Two of these carry the main circuit board of a small soccer robot above its base plate. The board's underside must be 50 mm above the plate's top face. Each post stands on an axis 3.5 mm from two edges of the plate and must not overhang them.

An M3 x 8 screw comes up through the 2 mm plate, and another comes down through the 1.6 mm board, both on that axis. The boards together weigh about 75 g. When the robot hits a wall they push each post sideways with about 49 N at its top. Students take the board off for repairs, so the post should be easy to hold while a screw is turned. We need ten a year.

Hexagon bar gives a spanner grip without any milling. I use 6061-T6 aluminium, 5 mm across flats: its corners reach 2.9 from the axis, inside the 3.5 available.

The side load gives 49 x 50 = 2,450 Nmm at the foot if the board gives no restraint. Across the bore's chamfered mouth, 3.6 wide, the section modulus is about 10.2 mm³, so the stress is about 240 MPa against a yield of about 275.

The bar is sawn, then faced to 50 and drilled and tapped at each end. The screws enter by 6 and 6.4, so the thread is 8 deep in an 11 deep hole, which leaves room for the tap's lead. A 0.3 chamfer at each mouth starts the screw and keeps a raised burr off the seating face.

CAD program (build123d, mm):

```python
"""Post."""

from build123d import *

DOWN = (Align.CENTER, Align.CENTER, Align.MAX)
POST_AF, POST_L, POST_CHAMFER = 5, 50, 0.3
POST_THREAD, POST_DRILLED = 8, 11
M2, M25, M3 = 2, 2.5, 3  # every screw but the main board's and the battery's goes in with medium threadlocker
CORE = {M2: 1.6, M25: 2.05, M3: 2.5}

with BuildPart() as post:
    with BuildSketch():
        RegularPolygon(POST_AF / 2, 6, major_radius=False)
    extrude(amount=POST_L)
    for end in (Plane.XY.offset(POST_L), Plane.XY.rotated((180, 0, 0))):
        with Locations(end):
            Cylinder(CORE[M3] / 2, POST_DRILLED, align=DOWN, mode=Mode.SUBTRACT)
            Cylinder(M3 / 2, POST_THREAD, align=DOWN, mode=Mode.SUBTRACT)
            Cone(M3 / 2, M3 / 2 + POST_CHAMFER, POST_CHAMFER, align=DOWN, mode=Mode.SUBTRACT)

result = post.part
```
